This gear takes the torque of a servo motor, 44 N m at 2,820 rpm and twice that in an emergency stop, to a wheel of 97 teeth, module 3, that rolls a robot's wrist. From the motor's mounting face, the shaft is 35 mm in diameter from a shoulder at 6 mm to its end at 79 mm, with a 10 mm wide key centred at 57 mm and an M12 thread 32 mm deep in its end; the wheel's axis lies 198 mm to the side and its 35 mm wide teeth begin at 89 mm. Another wheel on that same axis, 297 mm across, turns between 46 and 81 mm, the chamber ends at 155 mm, everything runs in grease, and 30 gears are needed a year.

The mating teeth begin 10 mm beyond the end of the motor's shaft, so the gear has to reach forward. It is a long sleeve with its teeth at the far end.

Module and centre distance give 2 x 198/3 - 97 = 35 teeth, 111 mm over the tips. At that diameter the gear would hit the other wheel, since 148.5 + 55.5 is more than 198. Beside that wheel the sleeve is therefore only 56 mm across and clears it by 21 mm.

The overhang is harmless. The teeth push with about 1.8 kN in a stop, 28 mm past the shaft's end, and a sleeve of 56 over 35 mm sees 3 MPa.

The keyway runs the full 118 mm and leaves 7 mm of wall. A long M12 screw with a washer on the front end holds the gear against the shaft's shoulder. The teeth are hobbed in 16MnCr5 and case-hardened, and the bore is ground afterwards.

The model, in build123d:

```python
"""J4 pinion; J4 is the roll of the wrist. z runs forward from the shaft's shoulder, 6 mm beyond the motor's mounting face."""

import math
from typing import NamedTuple
from build123d import *

def polar(r, angle, centre=(0, 0)):
    return centre[0] + r * math.cos(math.radians(angle)), centre[1] + r * math.sin(math.radians(angle))


class Turned(NamedTuple):
    """A round piece along z from 0: steps of (diameter, where the step ends), outside and inside."""
    outside: list
    inside: list = []
    edge: float = 0.5  # chamfer of every outside corner

    @property
    def length(self):
        return self.outside[-1][1]


class Gear(NamedTuple):
    """A spur gear along z from 0: teeth as (from, to), the hub's diameter, the bore in steps, and what carries its torque."""
    module: float
    teeth: int
    face: tuple
    hub: float
    inside: list
    drive: str = "key"  # or "spline"; an idler has none


BACKLASH = 0.05  # of the module, on each gear
KEY = (10, 8, 32)
KEY_HUB = 3.3
SPLINE = (8, 32, 38, 6)  # ISO 14: splines, inner and outer diameter, width
WRIST_PINION_TEETH = 35
WRIST_MODULE = 3
J4_PINION = Gear(WRIST_MODULE, WRIST_PINION_TEETH, (83, 118), 56, [(35, 118)])
WAYS = {"+X": (1, 0, 0), "-X": (-1, 0, 0), "+Y": (0, 1, 0), "-Y": (0, -1, 0), "+Z": (0, 0, 1), "-Z": (0, 0, -1)}
SKETCH_PLANES = {"X": Plane.YZ, "Y": Plane.XZ, "Z": Plane.XY}


def point(way, level, at=(0, 0)):
    return Vector(*{"X": (level, at[0], at[1]), "Y": (at[0], level, at[1]), "Z": (at[0], at[1], level)}[way[-1]])


def outline(corners):
    """A polygon; a third number rounds that corner."""
    spots = [Vector(*c[:2]) for c in corners]
    turns = []
    for k, corner in enumerate(corners):
        here = spots[k]
        back, on_ = (spots[k - 1] - here).normalized(), (spots[(k + 1) % len(spots)] - here).normalized()
        if len(corner) < 3:
            turns.append((here, None, here))
            continue
        half = math.radians(back.get_angle(on_)) / 2
        leg = corner[2] / math.tan(half)
        turns.append((here + back * leg, here + (back + on_).normalized() * (corner[2] / math.sin(half) - corner[2]), here + on_ * leg))
    edges = []
    for (start, middle, end), following in zip(turns, turns[1:] + turns[:1]):
        if middle is not None:
            edges.append(Edge.make_three_point_arc(start, middle, end))
        edges.append(Edge.make_line(end, following[0]))
    return Face(Wire(edges))


def oblong(u0, u1, v0, v1, r=0):
    return outline([(u, v, r) if r else (u, v) for u, v in ((u0, v0), (u1, v0), (u1, v1), (u0, v1))])


def on(way, level, sketch):
    """The sketch laid at that level, to be extruded this way."""
    face = sketch.moved(Pos(point(way, level)) * SKETCH_PLANES[way[-1]].location)
    return face if face.normal_at().dot(Vector(WAYS[way])) > 0 else -face


def half(way, corners, at=(0, 0)):
    """A half section of (radius, level) points, to be revolved about the line through at that runs this way."""
    radial, along = SKETCH_PLANES[way[-1]].x_dir, Vector(WAYS["+" + way[-1]])
    return outline(corners).moved(Plane(point(way, 0, at), radial, radial.cross(along)).location)


def contour(steps, edge, inside=False):
    """(radius, z) along one side of a stepped round piece, with its outside corners chamfered."""
    sign, points, start = -1 if inside else 1, [], 0
    for k, (d, end) in enumerate(steps):
        for z, neighbour, inward in ((start, k - 1, 1), (end, k + 1, -1)):
            proud = d > 0 and edge and (not 0 <= neighbour < len(steps) or sign * (d - steps[neighbour][0]) > 2 * edge)
            points += [(d / 2 - sign * edge, z), (d / 2, z + inward * edge)][::inward] if proud else [(d / 2, z)]
        start = end
    return points


def lathed(piece):
    """The half section of a Turned piece."""
    inside = contour(piece.inside, piece.edge, True) if piece.inside else [(0, 0), (0, piece.length)]
    return half("Z", contour(piece.outside, piece.edge) + inside[::-1])


def toothed(module, teeth, thin, addendum=1.0, dedendum=1.25):
    """Involute teeth of 20 degrees with a tooth on +x, and the root that a hob's rounded nose leaves; thin is taken off each tooth."""
    pitch, nose, pressure, step = module * teeth / 2, 0.2 * module, math.radians(20), 360 / teeth
    tip, deep, thick = pitch + addendum * module, dedendum * module - nose, math.pi * module / 2 - thin
    land = (math.pi * module - thick) / 2 - deep * math.tan(pressure) - nose / math.cos(pressure)

    def root(t):
        out, rolled = pitch - deep - nose * math.cos(t), deep * math.tan(t)
        side = rolled + nose * math.sin(t)
        return math.hypot(out, side), step / 2 - math.degrees(math.atan2(side, out) - (rolled - land) / pitch)

    def flank(r):
        involute = [math.tan(a) - a for a in (pressure, math.acos(min(1, pitch * math.cos(pressure) / r)))]
        return r, math.degrees(thick / (2 * pitch) + involute[0] - involute[1])

    low = [root(math.radians(t)) for t in (0, 25, 45, 60, 70)]
    high = [low[-1], *(flank(low[-1][0] + (tip - low[-1][0]) * k / 5) for k in range(1, 6))]
    curves = [Edge.make_spline([Vector(*polar(r, side * angle)) for r, angle in curve]) for curve in (low, high) for side in (-1, 1)]
    crest = Edge.make_three_point_arc(*(polar(tip, side * high[-1][1]) for side in (-1, 0, 1)))
    floor = Edge.make_three_point_arc(*(polar(low[0][0], angle) for angle in (low[0][1], step / 2, step - low[0][1])))
    return Face(Wire([edge.rotate(Axis.Z, k * step) for k in range(teeth) for edge in (*curves, crest, floor)]))


def keyway(d, length, start=0):
    """The keyway of a hub with that bore, on +x."""
    return Solid.extrude(on("+Z", start, oblong(0, d / 2 + KEY_HUB, -KEY[0] / 2, KEY[0] / 2)), Vector(0, 0, length))


def spline(play=0, thin=0, short=0):
    """The section of a splined bore, or of its shaft with play in the bore and thinner, shorter splines."""
    count, d, outside, wide = SPLINE
    with BuildSketch() as sketch:
        Circle((d - play) / 2)
        with PolarLocations(outside / 4, count):
            Rectangle(outside / 2 - 2 * short, wide - thin)
    return sketch.face()


def gear_blank(gear):
    (start, end), length = gear.face, gear.inside[-1][1]
    return Turned([(gear.hub, start)] * (start > 0) + [(gear.module * (gear.teeth + 2), end)] + [(gear.hub, length)] * (length > end), gear.inside)


def tooth_gaps(module, teeth, thin=0):
    return Face(Wire.make_circle(module * (teeth + 4) / 2), [toothed(module, teeth, thin or BACKLASH * module, 1.05).outer_wire()])


gear = J4_PINION

with BuildPart() as part:
    revolve(lathed(gear_blank(gear)), Axis.Z)
    extrude(on("+Z", gear.face[0], tooth_gaps(gear.module, gear.teeth)), gear.face[1] - gear.face[0], mode=Mode.SUBTRACT)
    if gear.drive == "key":
        add(keyway(*gear.inside[0]), mode=Mode.SUBTRACT)
    if gear.drive == "spline":
        extrude(on("+Z", 0, spline()), gear.inside[0][1], mode=Mode.SUBTRACT)

result = part.part
```
